A small rope drum needs its two end discs. The drum's barrel is a tube, 101.6 mm outside with a 3 mm wall, and carries a single layer of 6 mm wire rope. It turns with a 32 mm shaft through its centre, and the discs are the only link between the two. The rope pulls with up to 4.9 kN, which is 263 N m on the drum. Each rope's end is swaged and sits in a hole in the barrel's wall, so a fitter must be able to reach inside the barrel from the end. The drum dips through an opening 150 mm wide in its bracket. It works in a damp hall with ammonia. The yearly need is 120 discs.

The disc does two jobs: it keeps the rope on the barrel and carries the torque from shaft to barrel. I laser cut it from 6 mm stainless 304 for welding to both.

At 130 mm across, it stands 14.2 mm above the barrel. That is 8 mm over the rope, and it leaves at least 10 mm each side in the bracket's opening. The bore is 32.2 mm, enough to slide over the shaft and still centre the drum.

If one disc took all the torque, the force at the shaft would be 263/0.016 = 16 kN. A 3 mm weld throat round the 100 mm circumference then sees about 54 MPa.

A 22 mm hole, 33 mm from the centre, opens into the barrel between shaft and wall. The rope's end is reached through it. The disc is the same for both ends of the drum.

CAD program (build123d, mm):

```python
"""Drum flange."""

from build123d import *

PLATE_T = 6
SEAM = 0.1  # gap all round the shaft, for welding
DRUM_FLANGE = 130
DRUM_SHAFT_D = 32


def holes(d, points, mode=Mode.SUBTRACT):
    """Round holes in the sketch that is open."""
    for point in points:
        add(Face(Wire.make_circle(d / 2)).moved(Location(tuple(point))), mode=mode)


with BuildPart() as flange:
    with BuildSketch():
        Circle(DRUM_FLANGE / 2)
        holes(DRUM_SHAFT_D + 2 * SEAM, [(0, 0)])
        holes(22, [(33, 0)])  # the rope's end is reached through here
    extrude(amount=PLATE_T)

result = flange.part
```
